In a hand-wound fruit press a turning screw pushes on a plate that stands still. The pad between them takes the rubbing.

- Above: the screw's steel end face, 21.8 mm in diameter with a 0.5 mm chamfer. In its middle is a reamed hole, 8.00 mm in diameter and 9.5 deep, with a conical mouth opening to 10 mm.
- Below: the flat stainless floor of a cup with a 22 mm bore.
- Up to 3.5 mm is free between the two faces.
- The pad turns with the screw, and must stay on it when plate and cup are taken off for washing.
- It should wear before the cup does, and be renewed after 1 mm of wear.
- Thrust is 10 kN at a few turns a minute, at worst 25 kN.
- Food-grade grease; some juice and wash water get in.
- 3,000 a year, plus spares.

Steel turning on stainless under 10 kN would score the cup, which is the dearer piece. So the pad is phosphor bronze, which runs well on stainless and wears first.

The disc is 21.5 mm across, 0.25 mm clear of the bore all round. After a 0.5 mm chamfer its rubbing face is 20.5 mm, or 330 mm². That makes 30 MPa in normal use and 76 at worst, at low speed and greased. It is 3 mm thick, so 2 mm remain when it is due for renewal.

A peg on its back holds it to the screw. At 8.04 mm it is 0.04 over the reamed hole, a press fit that needs no screw or glue in a wet place. It is 7 mm long, so it reaches past the hole's conical mouth and stops 2.5 mm short of the bottom.

It is turned from bar, peg first, parted off, then held by the peg to face the rubbing side.

The part in CadQuery (millimetres):

```python
"""Thrust pad. Its back seats on z = 0."""

import cadquery as cq

EDGE = 0.5  # broken edges
PAD_D, PAD_T = 21.5, 3  # turns with the screw, on the cup's floor
PEG_D, PEG_L, PEG_TIGHT = 8, 7, 0.04  # the pad's peg, pressed into the screw's tip

result = (
    cq.Workplane("XY")
    .workplane(offset=-PAD_T)
    .circle(PAD_D / 2)
    .extrude(PAD_T)
    .union(cq.Workplane("XY").circle((PEG_D + PEG_TIGHT) / 2).extrude(PEG_L))
    .faces("<Z or >Z")
    .edges()
    .chamfer(EDGE)
)
```
